Dirt on a turning filter screen has to be peeled off by a fixed edge. We need that edge, 1,500 a year.

The screen is 60 across with 137 of slotted length between smooth 8 mm rings; its run-out is 0.05. Beside it stands a post, 8 square, its centre 37.5 from the screen's axis. One side face, turned 36° from the radius, carries the part. That face has four M4 threads on its centre line, 40 apart, symmetrical about the middle of the screen. A rigid strip 8 wide clamps the part over the whole face.

The surface runs against the edge. Contact must hold along all the slots though the post bends 0.06, yet the total press should stay under 70 N so that a hand can turn the screen. The part must slide onto the screen endways.

A rigid edge would lift off with every bit of run-out, so the blade is its own spring: 301 strip, 0.3 thick, laser cut, with the edge ground to a 25° bevel.

It is 20.4 wide. The edge lies 16.4 from the screw line and 12.4 beyond the clamp. Unbent, it would reach 0.46 inside the screen's surface, several times the run-out and the post's bending together. It deflects 0.52 along its normal, which gives 3EIδ/L³, about 50 N, at a bending stress near 290 MPa.

A length of 143 overlaps the slots by 3 at each end. The 2 mm corner radii lead it onto the screen and still leave 139 of straight edge. Slotted holes, 4.5 wide with 2 mm of travel, let the fitter set the contact.

The part in CadQuery (millimetres):

```python
"""Scraper blade. Flat as cut; its edge reaches 0.46 into the screen (50 N). The slots set this, and the round corners lead it on."""

from math import radians, tan
import cadquery as cq

GAP = 0.2
TURNS = 114
WIRE_W = 1
WIRE_PITCH = WIRE_W + GAP
OPEN_LENGTH = TURNS * WIRE_PITCH + GAP
POST_SIDE = 8
BLADE_W, BLADE_T, BLADE_OVERLAP, BLADE_CORNER, BLADE_BEVEL, BLADE_TRAVEL = 20.4, 0.3, 3, 2, 25, 2
CLAMP_SCREWS = 4
CLAMP_PITCH = 40
CLAMP_HOLE = 4.5
BLADE_LENGTH = OPEN_LENGTH + 2 * BLADE_OVERLAP
CLAMP_STATIONS = [(i - (CLAMP_SCREWS - 1) / 2) * CLAMP_PITCH for i in range(CLAMP_SCREWS)]

edge = POST_SIDE / 2 - BLADE_W
blade = (
    cq.Workplane("XY", origin=(edge, 0, 0))
    .box(BLADE_W, BLADE_LENGTH, BLADE_T, centered=(False, True, False))
    .edges("|Z and <X")
    .fillet(BLADE_CORNER)
    .faces(">Z")
    .workplane(origin=(0, 0, 0))
    .pushPoints([(0, s) for s in CLAMP_STATIONS])
    .slot2D(BLADE_TRAVEL + CLAMP_HOLE, CLAMP_HOLE)
    .cutThruAll()
)
bevel = (
    cq.Workplane("XZ")
    .polyline([(edge, 0), (edge + BLADE_T / tan(radians(BLADE_BEVEL)), BLADE_T), (edge, BLADE_T)])
    .close()
    .extrude(BLADE_LENGTH, both=True)
)

result = blade.cut(bevel)
```
